- Where a servo's lead leaves its waterproof case, this piece must keep water out and stop a tug on the lead from reaching the solder joints.
- The lead: three joined wires side by side, each 1.2 mm across, 3.6 mm over all.
- The case: a floor 0.8 mm thick with a round-ended slot, 5 x 2.4 mm. Datum is the slot's centre at the outer face.
- It is fitted from outside, with the lead already in it.
- Inside, a circuit board's edge stands 1.5 mm from the slot's long centre line, starting 0.6 mm above the floor. It is straight for 3.6 mm, centred on the slot; at both ends it then slants in at 45 degrees, to 0.7 mm from that line.
- Mud, stream water, a metre's depth for half an hour.
- 30,000 a year.

Threading a loose grommet over three joined wires would leave gaps between them. This one is injection moulded in TPU directly onto the lead, so it fills round the wires.

The neck in the slot is 5.3 x 2.7 mm, which is 0.15 mm oversize all round, and that squeeze makes the seal. Outside, a collar of 6.1 x 3.5 mm stops it going through. It tapers away over 1.2 mm along the lead.

Inside, a barb of 5.8 x 3.2 mm overhangs the slot by 0.4 mm all round and takes the tug. It is 1.1 mm high and tapers at 22 degrees to about 4.9 x 2.3 mm, so its tip enters the slot before it has to be squeezed. The same taper leads it past the board's edge, with 0.14 mm to spare at the straight stretch but only 0.06 mm where the edge slants in round the barb's ends. A board's outline can be out by more than that, so the two may touch there; the soft barb then gives. The pull it holds is to be tested.

CAD program (FreeCAD, mm):

```python
"""Wire gasket. z = 0 is the cover's outer face: collar outside, neck in the hole, barb inside."""

import math

import FreeCAD as App
import Part
from FreeCAD import Vector

WALL = 0.8
WIRE_D, RIBBON_WEB = 1.2, 0.5
EXIT_HOLE = (5, 2.4)
EXIT_SQUEEZE = 0.3
EXIT_COLLAR, EXIT_NOSE, EXIT_BARB, EXIT_BARB_H, EXIT_TAPER = 0.55, 1.2, 0.4, 1.1, 22


def exit_block(z, more, height, taper=0):
    """A slot-shaped block along y, narrowing away from z."""
    r = EXIT_HOLE[1] / 2 + more
    r_far = r - abs(height) * math.tan(math.radians(taper))
    y = (EXIT_HOLE[0] - EXIT_HOLE[1]) / 2
    z_far = z + height

    section = Part.makePolygon([
        Vector(-r, -y, z), Vector(r, -y, z),
        Vector(r_far, -y, z_far), Vector(-r_far, -y, z_far), Vector(-r, -y, z),
    ])
    middle = Part.Face(section).extrude(Vector(0, 2 * y, 0))

    half_section = Part.makePolygon([
        Vector(0, y, z), Vector(r, y, z),
        Vector(r_far, y, z_far), Vector(0, y, z_far), Vector(0, y, z),
    ])
    end = Part.Face(half_section).revolve(Vector(0, y, 0), Vector(0, 0, 1), 180)
    other_end = end.rotated(Vector(0, 0, 0), Vector(0, 0, 1), 180)
    return middle.multiFuse([end, other_end]).removeSplitter()


def ribbon_outline(z):
    """The lead's three joined wires."""
    r = WIRE_D / 2
    x = RIBBON_WEB / 2
    y1 = math.sqrt(r**2 - x**2)  # web meets the middle wire
    y2 = WIRE_D - y1  # web meets an outer wire
    y_end = WIRE_D + r

    def line(a, b):
        return Part.LineSegment(Vector(*a, z), Vector(*b, z)).toShape()

    def arc(a, b, c):
        return Part.Arc(Vector(*a, z), Vector(*b, z), Vector(*c, z)).toShape()

    return Part.Face(Part.Wire([
        arc((x, y2), (0, y_end), (-x, y2)),
        line((-x, y2), (-x, y1)),
        arc((-x, y1), (-r, 0), (-x, -y1)),
        line((-x, -y1), (-x, -y2)),
        arc((-x, -y2), (0, -y_end), (x, -y2)),
        line((x, -y2), (x, -y1)),
        arc((x, -y1), (r, 0), (x, y1)),
        line((x, y1), (x, y2)),
    ]))


collar = exit_block(0, EXIT_COLLAR, -EXIT_NOSE, EXIT_TAPER)
neck = exit_block(0, EXIT_SQUEEZE / 2, WALL)
barb = exit_block(WALL, EXIT_BARB, EXIT_BARB_H, EXIT_TAPER)
gasket = collar.multiFuse([neck, barb]).removeSplitter()

reach = WALL + EXIT_BARB_H
ribbon = ribbon_outline(-reach).extrude(Vector(0, 0, 2 * reach))
gasket = gasket.cut(ribbon).removeSplitter()

result = gasket
Part.show(result)
```
